Each blade of a plug-in meter needs a contact that grips it and passes 200 A into a flat bar, with no more than 65 K rise. The blade is 19 x 2.4 mm and comes in squarely from the front, its tip stopping 10.7 above the bar. The bar has a hole for an M6 bolt from behind and, 7 mm either side along the blade's width, two blind holes 3.1 across and 1.5 deep to key the contact. Inside the contact goes a steel carrier 10 wide with the bolt's nut, 6.5 high together. A steel spring 9.1 wide, between 9.6 and 25 above the bar, presses the contact faces together. The carrier's end plates leave 20.6 for the contact's length. The meter's base stops 45.7 above the bar. Pushing a meter in or pulling it out puts up to 112 N on each contact; 240,000 a year.

The contact must conduct well and still spring back when warm. Hard CuCr1Zr strip, 1.5 mm thick and tinned, conducts a little less well than pure copper but keeps its spring far better.

It is a U whose legs fold inward and down as two leaves. The rounded folds at the top lead the blade in. The slot is 2.0 mm at rest, so a 2.4 mm blade moves each leaf only 0.2 mm, and the steel spring adds the lasting pressure. The leaves end 15 mm above the bar, which leaves the space below free for carrier and nut.

A 1.2 mm slit divides leaves and upper legs, so each half beds on the blade by itself. The current still has 2 x 1.5 x 18.8 = 56.4 mm², or 3.5 A/mm².

Two pegs, half-sheared 0.8 mm out of the base, enter the bar's holes and stop the jaw turning as the bolt is tightened. A progressive die makes all of it.

The part in CadQuery (millimetres):

```python
"""Jaw."""

from math import cos, radians, sin, tan
import cadquery as cq

JAW_L, JAW_T, JAW_R, JAW_GAP, JAW_SLIT = 20, 1.5, 1.2, 2, 1.2
JAW_H, JAW_LEAN, LEAF_END, JAW_HOLE = 30, 2.5, 15, 6.4
PEG_D = 3
PEG_H = 0.8
PEG_Y = 7
UP = (True, True, False)


def half_shear(body, places, d, h, t):
    pegs = cq.Workplane("XY").pushPoints(places).circle(d / 2).extrude(-h)
    dimples = cq.Workplane("XY", origin=(0, 0, t)).pushPoints(places).circle(d / 2).extrude(-h)
    return body.union(pegs).cut(dimples)


def on_arc(center, radius, angle):
    return (center[0] + radius * cos(radians(angle)), center[1] + radius * sin(radians(angle)))


FOLD_R = JAW_R + JAW_T / 2
LEAF_X, FOLD_Z = (JAW_GAP + JAW_T) / 2, JAW_H - JAW_R - JAW_T
FOLD = (LEAF_X + FOLD_R, FOLD_Z)
LEG_TOP = on_arc(FOLD, FOLD_R, JAW_LEAN)
LEG_X = LEG_TOP[0] + (LEG_TOP[1] - JAW_T / 2) * tan(radians(JAW_LEAN))
BEND = (LEG_X - FOLD_R / tan(radians(90 - JAW_LEAN) / 2), JAW_T + JAW_R)
BEND_MID = (JAW_LEAN - 90) / 2
OUTER_R = JAW_R + JAW_T

jaw = (
    cq.Workplane("XZ")
    .moveTo(0, 0)
    .lineTo(BEND[0], 0)
    .threePointArc(on_arc(BEND, OUTER_R, BEND_MID), on_arc(BEND, OUTER_R, JAW_LEAN))
    .lineTo(*on_arc(FOLD, OUTER_R, JAW_LEAN))
    .threePointArc(on_arc(FOLD, OUTER_R, 90), (LEAF_X - JAW_T / 2, FOLD_Z))
    .lineTo(LEAF_X - JAW_T / 2, LEAF_END)
    .lineTo(LEAF_X + JAW_T / 2, LEAF_END)
    .lineTo(LEAF_X + JAW_T / 2, FOLD_Z)
    .threePointArc(on_arc(FOLD, JAW_R, 90), on_arc(FOLD, JAW_R, JAW_LEAN))
    .lineTo(*on_arc(BEND, JAW_R, JAW_LEAN))
    .threePointArc(on_arc(BEND, JAW_R, BEND_MID), (BEND[0], JAW_T))
    .lineTo(0, JAW_T)
    .close()
    .extrude(JAW_L / 2, both=True)
    .mirror("YZ", union=True)
)
jaw = jaw.cut(
    cq.Workplane("XY", origin=(0, 0, LEAF_END)).box(JAW_L, JAW_SLIT, JAW_H, centered=UP)
)
jaw = jaw.cut(cq.Workplane("XY").circle(JAW_HOLE / 2).extrude(JAW_T))
jaw = half_shear(jaw, [(0, y) for y in (-PEG_Y, PEG_Y)], PEG_D, PEG_H, JAW_T)

result = jaw
```
